Gold wire, 25 µm thick, runs between two sapphire pads of a wire bonder's clamp. When the pads open by 0.1 mm the wire must not slip out from between them, so it needs a guide just behind.

Datum: the axis of the clamp's solenoid, where it leaves the right face of the clamp link.

- The solenoid's nose, Ø5, passes through the guide and screws into the fixed jaw. The jaw's boss, Ø7.5, faces the link at a distance of 0.3 mm.
- The wire runs in a plane 6 mm to the right of the link, rising to the rear at 45°. Seen from the side it passes 2.8 mm from the axis.
- The pads, Ø2, lie 5.7 mm ahead of the axis, measured along the wire.
- The jaws' blades end 2.6 mm behind the axis, measured level.
- The wedge holds the wire 4.2 mm ahead of the pads.
- The wire must not be scratched.
- Quantity: 150 a year.

The gap between link and jaw is 0.3 mm, so the guide is a washer of that thickness with a tab bent up from it. It is laser-cut from 304 strip, which stays clean and bright beside gold wire.

The washer is Ø8.4 with a 5.1 mm hole for the solenoid's nose. Screwing the solenoid into the jaw clamps it, with no fastener of its own.

The tab is 2.2 mm wide and stands 4.5 mm behind the axis along the wire. There it passes about 1.7 mm behind the jaws' blades and clears the boss. It rises 7.2 mm, which leaves 0.9 mm of metal beyond the eye.

The eye is 0.6 mm wide and centred on the wire, 6 mm from the link. It is drilled and polished, as the wire slides through it. The wire can move 0.29 mm to each side there, 14.4 mm from the wedge. At the pads that is 0.29 x 4.2 / 14.4 = 0.08 mm, well inside their 1 mm radius.

The part in CadQuery (millimetres):

```python
"""Wire eyelet. Clamped between link and fixed jaw, it keeps the wire on the sapphire pads while they are open.

The origin is the solenoid's axis at the link's right face; x runs back along the wire, and z to the right.
CLAMP_AXIS is measured back and up from the wedge's tip, CLAMP_LINK_RIGHT to the right from the wire's plane.
"""

import math

import cadquery as cq

CLAMP_AXIS = (5, 9)
CLAMP_LINK_RIGHT = -6
FEED_ANGLE = 45
EYELET_T = 0.3
EYELET_D = 0.6

angle = math.radians(FEED_ANGLE)
y, eye = CLAMP_AXIS[0] * math.sin(angle) - CLAMP_AXIS[1] * math.cos(angle), -CLAMP_LINK_RIGHT
outer = 4.5 + EYELET_T / 2
inner = outer - EYELET_T
top = eye + 1.2

# Bent strip: inside radius of one thickness, outside radius of two
strip = (
    cq.Workplane("XZ", origin=(0, y, 0))
    .moveTo(0, 0)
    .lineTo(outer - 2 * EYELET_T, 0)
    .tangentArcPoint((outer, 2 * EYELET_T), relative=False)
    .lineTo(outer, top)
    .lineTo(inner, top)
    .lineTo(inner, 2 * EYELET_T)
    .tangentArcPoint((inner - EYELET_T, EYELET_T), relative=False)
    .lineTo(0, EYELET_T)
    .close()
    .extrude(1.1, both=True)
)

clamp_bore = cq.Workplane("XY").circle(5.1 / 2).extrude(EYELET_T)
wire_bore = cq.Workplane("YZ", origin=(4, y, eye)).circle(EYELET_D / 2).extrude(1)

eyelet = (
    cq.Workplane("XY")
    .circle(8.4 / 2)
    .extrude(EYELET_T)
    .union(strip)
    .cut(clamp_bore)
    .cut(wire_bore)
)

result = eyelet
```
